This cover insulates the hand from one live steel handle of a battery clamp; there are two on each clamp, so 400,000 a year, in red or black. The handle is an open channel with rounded back edges of 3.6 mm radius. Where the cover starts it is 23 mm wide and 14 mm high; its back bends down there, 1.2 mm below the line of the straight back, which it reaches 10 mm further on. 71 mm from the cover's start, at its end, the handle is 15.4 mm wide and 14 mm high. A cable of 10 mm, or at most 12.7 mm, leaves through the far end, about 8 mm below the handle's back. Buyers pull the cover off to fit the cable and push it back on by hand. The hand squeezes with up to 85 N, needs at least 70 mm of length, and may be wet or oily.

It must come off and go back on without tools, so it is a stretchy sleeve with no barb or screw. It is injection moulded in TPE, and the colour is only a matter of pigment.

The bore is smaller than the handle by 0.4 mm on either side at the mouth and 0.6 mm all round at the far end, and that stretch alone holds it. At the mouth the handle's back bends away, and the bore as moulded stands 0.8 mm off it. The wall is 1.5 mm or more.

The sleeve gives the hand 77 mm and is followed by a collar 8 mm long and 16.5 mm across, with a 13 mm bore for the cable. The inside narrows from the mouth to the collar and hooks nothing, so a single core draws out through the mouth, while two mould halves part along the sleeve.

Eight ribs, 3.8 mm wide and 0.4 mm high, run lengthwise for a wet hand and stop short of both ends.

The part in CadQuery (millimetres):

```python
"""Grip."""

import cadquery as cq

EDGE_R = 3.6  # between back and walls
HANDLE_BACK = 35
HANDLE_END = 112
HANDLE_HEIGHT = 15  # at the grip's mouth, up to the line of the straight back
HANDLE_END_HEIGHT = 14
GRIP_FROM, GRIP_AXIS = 41, 26.8  # the mouth's place on the handle
GRIP_LENGTH, COLLAR_LENGTH, COLLAR_D, GRIP_ROUND = 85, 8, 16.5, 1.4
GRIP_MOUTH, GRIP_REAR = (27.5, 19.6, 6.5), (21, 19.6, 8.5)  # width, height, corner radius
CABLE_WAY, SHOULDER_WALL = 13, 2  # for a cable of 25 or 35 mm2, to 12.7 over its jacket
GRIP_STRETCH = (0.4, 0.6)  # the bore is smaller by this all round than a handle with a straight back, at its mouth and at its end
GRIP_BELLY = 2  # of the bore, between the handle's edges
RIB_COUNT, RIB_WIDTH, RIB_HEIGHT, RIB_FROM, RIB_TO = 8, 3.8, 0.4, 6, 70
HANDLE_WIDTH, HANDLE_END_WIDTH = 23, 15.4  # at the grip's mouth and at the end
TAPER = (HANDLE_WIDTH - HANDLE_END_WIDTH) / 2 / (HANDLE_END - GRIP_FROM)


def half_width(along):
    """Of a handle, under its grip."""
    return HANDLE_WIDTH / 2 - (along - GRIP_FROM) * TAPER


def sleeve(grow):
    """The grip's body along z from its mouth, grown or shrunk all round."""
    sections = []
    for z, (width, height, radius) in ((0, GRIP_MOUTH), (GRIP_LENGTH - COLLAR_LENGTH + grow, GRIP_REAR)):
        section = cq.Sketch().rect(width + 2 * grow, height + 2 * grow).vertices().fillet(radius + grow)
        sections.append(section.moved(cq.Location(cq.Vector(0, 0, z))))
    return cq.Workplane("XY").placeSketch(*sections).loft()


def grip_outside():
    # each bar makes two opposite ribs
    bar = (
        cq.Workplane("YZ")
        .moveTo(-RIB_WIDTH / 2, RIB_TO)
        .lineTo(-RIB_WIDTH / 2, RIB_FROM + RIB_WIDTH / 2)
        .threePointArc((0, RIB_FROM), (RIB_WIDTH / 2, RIB_FROM + RIB_WIDTH / 2))
        .lineTo(RIB_WIDTH / 2, RIB_TO)
        .close()
        .extrude(GRIP_MOUTH[0], both=True)
        .rotate((0, 0, 0), (0, 0, 1), 180 / RIB_COUNT)
    )
    ribs = bar
    for i in range(1, RIB_COUNT // 2):
        ribs = ribs.union(bar.rotate((0, 0, 0), (0, 0, 1), i * 360 / RIB_COUNT))
    ribs = ribs.intersect(sleeve(RIB_HEIGHT))

    collar = cq.Workplane("XY").circle(COLLAR_D / 2).extrude(GRIP_LENGTH)
    return sleeve(0).edges(">Z").fillet(GRIP_ROUND).union(collar).union(ribs)


def grip_inside():
    """The bore as moulded, which the handle stretches, and the cable's way through it; the grip's -y is the handle's back."""
    sections = []
    for z, height, stretch in zip((0, GRIP_LENGTH - COLLAR_LENGTH - SHOULDER_WALL), (HANDLE_HEIGHT, HANDLE_END_HEIGHT), GRIP_STRETCH):
        side, back = half_width(GRIP_FROM + z) - stretch, GRIP_AXIS - HANDLE_BACK + stretch
        edge = back + height - 2 * stretch
        section = (
            cq.Sketch()
            .polygon([(-side, back), (side, back), (side, edge), (0, edge + GRIP_BELLY), (-side, edge), (-side, back)])
            .vertices("<Y")
            .fillet(EDGE_R - stretch)
            .reset()
            .vertices(">Y")
            .fillet(2 * side)
            .reset()
        )
        sections.append(section.moved(cq.Location(cq.Vector(0, 0, z))))
    cable_way = cq.Workplane("XY").circle(CABLE_WAY / 2).extrude(GRIP_LENGTH)
    return cq.Workplane("XY").placeSketch(*sections).loft().union(cable_way)


result = grip_outside().cut(grip_inside())
```
